This hub turns the gripper of a rover's arm about its own axis, half a turn each way, and carries it with a 5 kg load held level, 193 mm below the gripper frame's top face. Up from that face, where four M3 screws on a 14 mm circle arrive, come a retaining plate with a 29 mm hole at 3.5 to 6 mm, two 20 × 32 × 7 mm ball bearings at 6 to 13 and 29 to 36 mm with a 20 mm bore encoder ring and two sleeves filling the space between, and screw heads at 39.8 mm. The motor's 6 mm shaft, 5.5 mm across its flat, reaches down to 25 mm and gives up to 4.5 N m. One is needed a year.

The motor's flat is the hard spot. It is 3.3 mm wide and 13.5 mm of it lies in the hub, so 4.5 N m presses its edge with about 360 MPa. That would crush 6061; 7075, which yields near 500 MPa, holds. Bending is mild: the load puts about 480 N on the lower bearing and some 13 MPa in the hub.

I turn it with a round hole and then broach the D shape right through, which is simpler than a blind socket. A 28 mm flange, 5 mm thick, passes through the retaining plate and meets the frame; its M3 threads go 8 mm deep, on into the body. A 23 mm step, 1 mm high, touches only the lower inner ring.

Above it a plain 20 mm seat takes bearings, sleeves and encoder ring in one stack, and a circlip groove at 36 mm closes it. The top ends at 38.5 mm, below the screw heads.

CAD program (CadQuery, mm):

```python
"""Roll hub."""

import math
import cadquery as cq

EDGE = 0.3  # lead-in chamfer of turned corners
PITCH = {3: 0.5, 4: 0.7, 5: 0.8, 6: 1.0, 8: 1.25}
CIRCLIP = {16: (15.2, 1, 1.1, 2.2), 20: (19, 1.2, 1.3, 2.6), 50: (47, 2, 2.15, 5.1)}  # DIN 471: groove, thickness, groove width, ring width
B6804 = (20, 32, 7)
WRIST_BOTTOM = -30
ROLL_HUB_D, ROLL_HUB_TOP, ROLL_PCD, ROLL_SHAFT, ROLL_SOCKET = 28, 2.5, 14, 6, (6.05, 5.55)
ROLL_SPAN = 23
FRAME_TOP = -36


def tap(body, pcd, count, m, depth):
    """Blind threads from the bottom face, with the core hole three pitches deeper."""
    core = round(m - PITCH[m] + 0.01, 1)
    for d, deep in ((m, depth), (core, depth + 3 * PITCH[m])):
        body = (
            body.copyWorkplane(cq.Workplane("XY"))
            .polarArray(pcd / 2, 45, 360, count)
            .circle(d / 2)
            .cutBlind(deep)
        )
    return body


def d_bore(body, d, across, length):
    """Socket for a shaft with a flat on its +x side."""
    flat = across - d / 2
    half = math.sqrt((d / 2) ** 2 - flat**2)
    return (
        body.copyWorkplane(cq.Workplane("XY"))
        .moveTo(flat, half)
        .threePointArc((-d / 2, 0), (flat, -half))
        .close()
        .cutBlind(length)
    )


ROLL_SEAT_Z = WRIST_BOTTOM + ROLL_SPAN + B6804[2]


def roll_hub_blank():
    groove, _, slot, _ = CIRCLIP[20]
    length = ROLL_HUB_TOP - FRAME_TOP
    flange_r, shoulder_r, seat_r, groove_r = ROLL_HUB_D / 2, 23 / 2, B6804[0] / 2, groove / 2
    bore_r = (ROLL_SHAFT - 1) / 2
    shoulder_z = WRIST_BOTTOM - FRAME_TOP
    flange_z = shoulder_z - 1
    groove_z = ROLL_SEAT_Z - FRAME_TOP
    return (
        cq.Workplane("XZ")
        .polyline([
            (bore_r + EDGE, 0),
            (flange_r - EDGE, 0),
            (flange_r, EDGE),
            (flange_r, flange_z - EDGE),
            (flange_r - EDGE, flange_z),
            (shoulder_r, flange_z),
            (shoulder_r, shoulder_z - EDGE),
            (shoulder_r - EDGE, shoulder_z),
            (seat_r, shoulder_z),
            (seat_r, groove_z),
            (groove_r, groove_z),
            (groove_r, groove_z + slot),
            (seat_r, groove_z + slot),
            (seat_r, length - EDGE),
            (seat_r - EDGE, length),
            (bore_r + EDGE, length),
            (bore_r, length - EDGE),
            (bore_r, EDGE),
        ])
        .close()
        .revolve(360, (0, 0), (0, 1))
    )


hub = roll_hub_blank()
hub = d_bore(hub, *ROLL_SOCKET, ROLL_HUB_TOP - FRAME_TOP)
hub = tap(hub, ROLL_PCD, 4, 3, 8)

result = hub
```
